- First segment of the index finger on a cord-driven prosthetic hand, between knuckle and middle joint.
- Datum: the knuckle axis; x along the segment, z to the back of the hand.
- Knuckle hinge (rubber, 10 mm wide): its line rises 12° from x. On it a 5.4 mm bead lies 7.5 ahead of the axis and 1.2 above, on a 2.6 mm web. The joint bends 45°.
- Palm: a pocket 16 mm wide, its wall 2.5 behind the axis and square to that line. Beside it are round cheeks of 12 mm radius, centred 1.4 behind and 1.4 under the axis.
- Middle joint: axis at x 43.3, z -2.4, its line dropping 5°. A 4.6 mm bead lies 5.5 behind and 1.2 above, on a 1.8 mm web, 10 wide. It bends 80°, and the next segment is 19 mm wide and high there.
- The way of a 0.7 mm cord lies 6 mm under the first axis and 3.5 under the second. It pulls 68 N, at worst 340 N.
- 50 a year, each scaled to its wearer.

Since each wearer needs another size, this is a PLA print. It stands on its knuckle end, so the skin stays smooth all round and the cord bore is upright.

The knuckle end narrows to a tongue 15 mm wide, with 0.5 mm of play on each side of the pocket. Its flanks are hollowed round the palm's cheeks. Under the axis the tongue is cut back at 45°. At full bend this heel lies flat on the pocket's wall and stops the joint.

At the other end a wedge is cut away under the axis, 40.3° to its face, so that two such faces meet at 80°, with 0.3° on each for the steps of the layers.

Both beads slide in from the side, into keyholes that are blind at the far end. The seats are 0.1 mm tight, and a catch 0.35 mm high keeps each bead in. The cord has a 3 mm bore of its own, which turns out over lips of 2 mm radius. At the middle joint about 1 mm of wall remains between bore and bead.

The model, in build123d:

```python
"""Index finger base. A base or middle segment, with a joint at each end."""

import math
from collections import namedtuple
from build123d import *

FINGER_RANGES = (45, 80, 45)
THUMB_RANGES = (30, 55)
Digit = namedtuple("Digit", "root aim lengths curls widths heights tongue cheek bores")
DIGITS = {
    "Index": Digit((108, -23, 9), (4, 26, 5), (43.5, 24, 25.5), (10, 22), (20.5, 19, 17), (22, 19, 15.5), 15, 12, (6, 3.5, 3.5)),
    "Middle": Digit((104, 0.5, 10), (3.5, 27, 1), (46.5, 28.5, 27.5), (8, 5), (19.5, 17.5, 17), (21.5, 17.5, 15), 14, 12, (5, 3.5, 3.5)),
    "Ring": Digit((96.5, 23, 9), (2, 19, 0), (45.5, 25, 25), (12, 8), (18.5, 16.5, 16), (20, 16, 14), 13.5, 11, (5, 3.5, 3.5)),
    "Little": Digit((85, 43, 6.5), (1, 17, 0), (38, 21, 22), (5, 2), (16, 14, 13), (17.5, 14.5, 13), 12, 10, (5, 3.5, 3.5)),
    "Thumb": Digit((59.5, -41.5, -40), (3, 42, 141), (36.5, 34), (-9,), (18.5, 17.5), (23.5, 21.5), None, None, (9, 5.5)),
}
FINGERS = ("Index", "Middle", "Ring", "Little")
JOINT_GAP = 1.2  # between the segments, on the back
EDGE_R = 1.2
CREASE_R = 1.8  # the near edge of a finger's middle segment
BASE_WAIST, MIDDLE_WAIST, THUMB_WAIST = (0.98, 1.05, 1.2), (0.98, 1.02, 0.3), (0.96, 0.96, 0.5)
OCTAGON = [(-0.56, -1.02), (0.56, -1.02), (1.02, -0.56), (1.02, 0.56), (0.56, 1.02), (-0.56, 1.02), (-1.02, 0.56), (-1.02, -0.56)]  # poles of a digit's section
FINGER_SINK, THUMB_SINKS = 0.4, (-1.5, 0.5)  # axis under the middle: a share of what a finger is higher than the slimmest; mm in the thumb
WEDGE_PLAY = 0.3  # degrees on each stop face, for the steps of the layers
THUMB_LANDS = (5.5, 4.5)  # the thumb's stop faces lie in the roots of its notches, and reach so far under each axis
THUMB_WEDGE = 52
KNUCKLE_LEAN = 12  # the pocket leans back from square to the finger
KNUCKLE_GAP = 5
CHEEK_OFFSET, CHEEK_PLAY = 2, 0.7  # the cheek's centre lies behind and under the axis
TONGUE_R, TONGUE_BLEND, TONGUE_RUN = 2.5, 5, 3  # the tongue's edge; the hollow by which it widens into the finger, and how far that runs past the cheek
TONGUE_BEVEL, TONGUE_BEVEL_FROM = 35, 4  # its back slopes forward, from so far over the axis
HEEL_PLAY = 0.1
Hinge = namedtuple("Hinge", "bead web width reach lift free feet")
KNUCKLE_HINGE = Hinge(5.4, 2.6, 10, 7.5, 1.2, 3.3, (-1,))  # 100 N mm/rad: a finger's weight bends it by 4 degrees
FINGER_HINGE = Hinge(4.6, 1.8, 10, 5.5, 1.2, 3.3, ())  # 33 N mm/rad
FINGERTIP_HINGE = Hinge(4.6, 2.1, 10, 4.9, 1.2, 2.7, ())  # 64 N mm/rad: a fingertip closes last, after knuckle and middle joint
THUMB_ROOT_HINGE = Hinge(7, 4, 10, 6, 0, 3, (-1,))  # 400 N mm/rad
THUMB_HINGE = Hinge(5.4, 2, 10, 5.5, 0, 3, ())  # 50 N mm/rad: the thumb's tip closes first, and the thumb then presses as one lever
HINGE_ROOT_R = 0.6  # between web and bead
HINGE_GRIP, SLIT_PLAY, SLIT_FLARE = 0.1, 0.3, 22  # a bead is snug in its seat, a web loose in its slit, and the slit opens toward the joint
HINGE_PLAY = 0.2
BARB, BARB_LAND, BARB_RAMP = 0.35, 0.5, 0.7  # a catch in each open keyhole, behind which the bead snaps
BARB_ARC = 120  # it runs so far round the seat's back from its floor, where the wall is thick
EASE_L = 4  # across from the catch the mouth is eased, so far in: the bead steps aside there, and spares the thin lip over it
CHANNEL_D = 3
LIP_R, LIP_PAST = 2, 10  # every lip that a cord runs over is round: a segment's bore turns out through its face, and so many degrees on
THROUGH = 30  # half the length of a cut that passes right through a digit


def at(place, x=0, y=0, z=0):
    return (place * Pos(x, y, z)).position


def side_of(place):
    """The plane in which a joint or segment is seen from the side."""
    return Plane(place * Location(Plane.XZ))


def ring(poles):
    """A smooth closed curve inside its poles."""
    return Wire([Edge.make_bspline(poles, range(len(poles) + 1), 3, periodic=True)])


def oval(place, width, height):
    return [at(place, 0, y * width / 2, z * height / 2) for y, z in OCTAGON]


def sink(name, k):
    """How far the axis of joint k lies under the middle of the digit."""
    return THUMB_SINKS[k] if name == "Thumb" else FINGER_SINK * (DIGITS[name].heights[k] - min(DIGITS["Little"].heights)) * bool(k)


def near_joint(name, k):
    """The joint at the root of segment k, in that segment's frame. It halves the curl."""
    return Rot(0, -DIGITS[name].curls[k - 1] / 2 if k else -KNUCKLE_LEAN * (name in FINGERS), 0) * Pos(0, 0, -sink(name, k))


def far_joint(name, k):
    return Pos(DIGITS[name].lengths[k], 0, 0) * Rot(0, DIGITS[name].curls[k] / 2, 0) * Pos(0, 0, -sink(name, k + 1))


def hinge_of(name, k):
    return ((THUMB_ROOT_HINGE, THUMB_HINGE) if name == "Thumb" else (KNUCKLE_HINGE, FINGER_HINGE, FINGERTIP_HINGE))[k]


def range_of(name, k):
    return (THUMB_RANGES if name == "Thumb" else FINGER_RANGES)[k]


def stop_of(name, k):
    """The slope of a notch's stop faces, which close at the end of the joint's range."""
    return range_of(name, k) / 2 + WEDGE_PLAY


def notch_half(name, k, depth, beyond=THUMB_WEDGE):
    """Half the width of a notch, so far under its axis."""
    land = min(depth, THUMB_LANDS[k]) if name == "Thumb" else depth
    return land * math.tan(math.radians(stop_of(name, k))) + (depth - land) * math.tan(math.radians(beyond))


def lip(name, k, way):
    """Where the cord's bore turns out through a segment's face, ahead of joint k (way 1) or behind it: the centre of the turn in the joint's frame, its x toward the face."""
    depth = DIGITS[name].bores[k] + LIP_R + CHANNEL_D / 2
    if hinge_of(name, k) is KNUCKLE_HINGE:
        angle, half = FINGER_RANGES[0], depth * math.tan(math.radians(FINGER_RANGES[0])) - heel_foot()
    else:
        angle, half = stop_of(name, k), notch_half(name, k, depth)
    return Pos(way * half, 0, -depth) * Rot(0, 0, 90 + 90 * way), angle


def heel_foot():
    """How far behind the knuckle's axis the plane of the tongue's heel passes."""
    return (KNUCKLE_GAP / 2 - HEEL_PLAY) / math.cos(math.radians(FINGER_RANGES[0]))


def turn_out(joint, name, k, way):
    """The corner of a bore's middle line at that lip, and a point outside the face."""
    centre, angle = lip(name, k, way)
    radius, turn = LIP_R + CHANNEL_D / 2, angle + LIP_PAST
    corner = joint * centre * Pos(radius * math.tan(math.radians(turn / 2)), 0, radius)
    return [at(corner), at(corner * Rot(0, turn, 0), radius + 1)]


def dog_bone(hinge, ways=(-1, 1)):
    """A hinge's section, or that of one of its halves."""
    with BuildSketch() as sketch:
        for way in ways:
            with Locations((way * hinge.reach, hinge.lift)):
                Circle(hinge.bead / 2)
            with Locations((way * hinge.reach / 2, 0)):
                Rectangle(hinge.reach, hinge.web)
        fillet([v for v in vertices() if 0 < round(abs(v.X), 3) < hinge.reach], HINGE_ROOT_R)
    return sketch.sketch


def flare(hinge, way, play, both=True):
    """The mouth of a slit, which lets the web bend in an arc: on the palm side, or on both."""
    lip, wide = (hinge.web + play) / 2, (hinge.web + play) / 2 + 2 * hinge.free * math.tan(math.radians(SLIT_FLARE))
    return [(way * hinge.free, lip * both), (way * hinge.free, -lip), (-way * hinge.free, -wide), (-way * hinge.free, wide * both)]


def keyhole(place, hinge, way, opens):
    """The slot for one bead: ahead of the joint (way 1) or behind it, open to +y (opens 1) or to -y."""
    half, seat = hinge.width / 2 + HINGE_PLAY, hinge._replace(bead=hinge.bead - HINGE_GRIP, web=hinge.web + SLIT_PLAY)
    radius, land = seat.bead / 2, half + BARB_LAND
    barb = [(radius - BARB, half), (radius - BARB, land), (radius + BARB, land + 2 * BARB_RAMP), (radius + BARB, half)]
    ease = [(0, half - 2 * EASE_L), (radius - 2 * BARB, half - 2 * EASE_L), (radius, half), (radius, THROUGH / 2), (0, THROUGH / 2)]
    floor = Pos(way * hinge.reach, 0, hinge.lift) * Rot(0, 90, 0)
    eased = floor * Rot(0, -way * BARB_ARC / 2, 0) * Pos(-BARB, 0, 0)
    with BuildPart() as slot:
        with BuildSketch(Plane.XZ.offset(opens * half)):
            add(dog_bone(seat, [way]))
        extrude(amount=-opens * THROUGH)
        with BuildSketch(Plane(floor)):
            make_face(Wire.make_polygon([(r, opens * y) for r, y in barb]).edges())
        revolve(axis=Axis(floor.position, (0, -way, 0)), revolution_arc=BARB_ARC, mode=Mode.SUBTRACT)
        with BuildSketch(Plane(eased)):
            make_face(Wire.make_polygon([(r, opens * y) for r, y in ease]).edges())
        revolve(axis=Axis(eased.position, (0, 1, 0)))
        with Locations((way * hinge.reach / 2, opens * (THROUGH / 2 - half), 0)):
            Box(hinge.reach, THROUGH, seat.web)
        add(across(Pos(), flare(hinge, way, SLIT_PLAY, both=False), half))
    return place * slot.part


def tube(path, d=CHANNEL_D):
    """A cord's bore or channel."""
    return Solid.sweep(Face(Wire.make_circle(d / 2, Plane(path @ 0, z_dir=path % 0))), path)


def bore(points):
    """A bore through a segment, straight between its turns."""
    with BuildLine() as line:
        FilletPolyline(*points, radius=LIP_R + CHANNEL_D / 2)
    return tube(line.wire())


def across(place, outline, half=THROUGH):
    """A side outline, drawn right across a joint."""
    start = side_of(place * Pos(0, half, 0))
    return Solid.extrude(start * Face(Wire.make_polygon(outline)), start.z_dir * 2 * half)


def notch(place, name, k):
    """The wedge on the palm side that lets a joint close."""
    side = [(notch_half(name, k, depth), -depth) for depth in ((THUMB_LANDS[k], THROUGH) if name == "Thumb" else (THROUGH,))]
    return across(place, [(0, 0), *((-x, z) for x, z in side), *reversed(side)])


def end_faces(part):
    return part.faces().filter_by(GeomType.PLANE).sort_by(Axis.X)


def shoulders(digit):
    """What is cut from both sides of a tongue, round the palm's cheeks."""
    with BuildPart() as room:
        with BuildSketch(Plane.XY.offset(-CHEEK_OFFSET)):
            with Locations((0, digit.tongue / 2)):
                Rectangle(digit.cheek + CHEEK_PLAY + TONGUE_RUN, THROUGH, align=Align.MIN)
            fillet(vertices().group_by(Axis.Y)[0].sort_by(Axis.X)[-1], TONGUE_BLEND)
            mirror(about=Plane.XZ)
        revolve(axis=Axis((0, 0, -CHEEK_OFFSET), (0, 1, 0)))
    return room.part


name = "Index"
k = 0

digit, near, far = DIGITS[name], near_joint(name, k), far_joint(name, k)
knuckle = hinge_of(name, k) is KNUCKLE_HINGE
widths, heights = digit.widths[k:k + 2], digit.heights[k:k + 2]
wide, high, belly = THUMB_WAIST if name == "Thumb" else BASE_WAIST if knuckle else MIDDLE_WAIST
sections = [oval(near * Pos((KNUCKLE_GAP if knuckle else JOINT_GAP) / 2, 0, sink(name, k)), widths[0], heights[0]),
            oval(Pos(digit.lengths[k] / 2, 0, -belly), wide * sum(widths) / 2, high * sum(heights) / 2),
            oval(far * Pos(-JOINT_GAP / 2, 0, sink(name, k + 1)), widths[1], heights[1])]
with BuildPart() as segment:
    loft([Face(ring(poles)) for poles in sections])
    fillet(end_faces(segment)[-1].edges(), EDGE_R)
    if knuckle:
        split(bisect_by=Plane(near * Pos(KNUCKLE_GAP / 2, 0, TONGUE_BEVEL_FROM) * Rot(0, 90 + TONGUE_BEVEL, 0)))
        fillet({edge for face in end_faces(segment)[:2] for edge in face.edges()}, TONGUE_R)
        slope = math.tan(math.radians(FINGER_RANGES[0]))
        add(across(near, [(-heel_foot(), 0), (THROUGH * slope - heel_foot(), -THROUGH), (-heel_foot(), -THROUGH)]), mode=Mode.SUBTRACT)
        add(near * shoulders(digit), mode=Mode.SUBTRACT)
    else:
        fillet(end_faces(segment)[0].edges(), CREASE_R if k else EDGE_R)
        add(notch(near, name, k), mode=Mode.SUBTRACT)
    add(notch(far, name, k + 1), mode=Mode.SUBTRACT)
    add([keyhole(near, hinge_of(name, k), 1, opens=1 if knuckle else -1), keyhole(far, hinge_of(name, k + 1), -1, opens=1)], mode=Mode.SUBTRACT)
    add(bore(turn_out(near, name, k, 1)[::-1] + turn_out(far, name, k + 1, -1)), mode=Mode.SUBTRACT)

result = segment.part
```
